A sideboard's sliding door is built of upright planks. This one forms the outer edge and carries the pull. It must serve left and right doors alike.

Datum: the door's outer edge, front face and mid-height.

- The door runs between rails 532 mm apart. Their grooves are 9.6 mm wide, centred 4 mm behind the face; the lower is 4 mm deep, the upper 11. The door is lifted to take it out.
- The next plank starts at 95 mm and is 20 mm thick. Its edge has a groove 8 mm deep, from 8 to 14.2 mm behind the face. Planks swell 0.7% in width and must stay free.
- The bought pull has a 114 × 40 mm plate and a body 80 × 28 mm, 12.5 deep. Two 3 mm screws sit 102 mm apart.
- Two cross-pieces behind, 210 mm above and below mid-height, are each held by two 4 mm screws entering 13 mm.
- Sliding force 20 N; 800 a year.

The plank is acacia, 94 × 20 mm, with the grain upright so that its height hardly changes between the rails. It stops 1 mm short of its neighbour, which covers its 0.7 mm of swelling.

It is 541 mm high: 4 mm in the lower groove, 532 between the rails and 5 in the upper groove. That leaves 6 mm to lift it, 2 more than the lower groove needs. Head and foot are rebated from behind to tongues 8 mm thick and 11 long, with 1.6 mm of play.

A dry tongue, 6 mm thick and 7.5 long, keeps the face in line with the next plank.

The pull's pocket is 81 × 29 mm and 13 deep, leaving 7 mm of wood behind. It is centred 24 mm from the outer edge, so the plate sits 4 mm inside it.

Pocket and rebates are symmetrical about mid-height. Turned upside down, the plank fits the other door. All of it is routed.

CAD program (CadQuery, mm):

```python
"""Pull plank. X = 0 is the middle of its width, 47 mm in from the door's outer edge; Y = 0 is the front face and Z = 0 mid-height."""

import cadquery as cq


def about(size, middle=0):
    """The two limits of a size that is centred on a place."""
    return middle - size / 2, middle + size / 2


FIT, ROOM = 0.2, 0.5  # glue play across a joint, and under the end of a tenon or tongue
EASE = 1.5  # broken edges, V-joints and lead-ins
DOOR_OPENING = 532
GROOVE = 8
DOOR_T = 20
DOOR_TONGUE_T = 8
DOOR_TONGUE = 11
LOWER_TRACK, UPPER_TRACK, DOOR_LIFT = 4, 11, 6  # lifted, a door's foot swings clear of its track
DOOR_H = LOWER_TRACK + DOOR_OPENING + UPPER_TRACK - DOOR_LIFT
PLANK = 95
PLANK_JOINT, PLANK_GAP = 6, 1  # dry tongues and gaps let each plank swell and cup by itself
PLANK_W = PLANK - PLANK_GAP
PLANK_GROOVE_Y = DOOR_TONGUE_T, DOOR_TONGUE_T + PLANK_JOINT + FIT
PLANK_TONGUE_Y = about(PLANK_JOINT, sum(PLANK_GROOVE_Y) / 2)
LEDGE_Z = about(420)
PLANK_SCREWS = list(zip(about(36), about(20)))  # where a ledge crosses a plank
GLAZED_W = 530
PULL_WINDOW = (76, 24)
PULL_T = 2
PULL_EDGE = 24
PULL_SCREWS = about(102)
POCKET, POCKET_DEPTH, POCKET_R = [size + 2 * (PULL_T + ROOM) for size in PULL_WINDOW], 13, 3.5
SMALL_SCREW = (3, 16)
STRIP_SCREW = (4, 25)
PILOT = {3: 2.1, 4: 2.8}
PILOT_DEPTH = {3: 15, 4: 18.5}
PLANK_PILOT = 15


seat = cq.Workplane("XZ", origin=(PULL_EDGE - PLANK_W / 2, 0, 0))
back = cq.Workplane("ZX", origin=(0, DOOR_T, 0))

pocket = (
    seat.rect(POCKET[1], POCKET[0])
    .extrude(-POCKET_DEPTH)
    .edges("|Y")
    .fillet(POCKET_R)
)

tongue = cq.Workplane("XY", origin=(PLANK_W / 2, PLANK_TONGUE_Y[0], 0)).box(
    GROOVE - ROOM, PLANK_JOINT, DOOR_H, centered=(False, False, True)
)

board = (
    cq.Workplane("XY")
    .box(PLANK_W, DOOR_T, DOOR_H, centered=(True, False, True))
    .faces("<Y")
    .edges("|Z")
    .chamfer(EASE)
    .cut(pocket)
    .copyWorkplane(seat)
    .pushPoints([(0, z) for z in PULL_SCREWS])
    .hole(PILOT[SMALL_SCREW[0]], PILOT_DEPTH[SMALL_SCREW[0]])
    .union(tongue)
    # track rebates
    .copyWorkplane(back)
    .pushPoints([(z, 0) for z in about(DOOR_H)])
    .rect(2 * DOOR_TONGUE, GLAZED_W)
    .cutBlind(DOOR_TONGUE_T - DOOR_T)
    .copyWorkplane(back)
    .pushPoints([(ledge + z, x) for ledge in LEDGE_Z for x, z in PLANK_SCREWS])
    .hole(PILOT[STRIP_SCREW[0]], PLANK_PILOT)
)

result = board
```
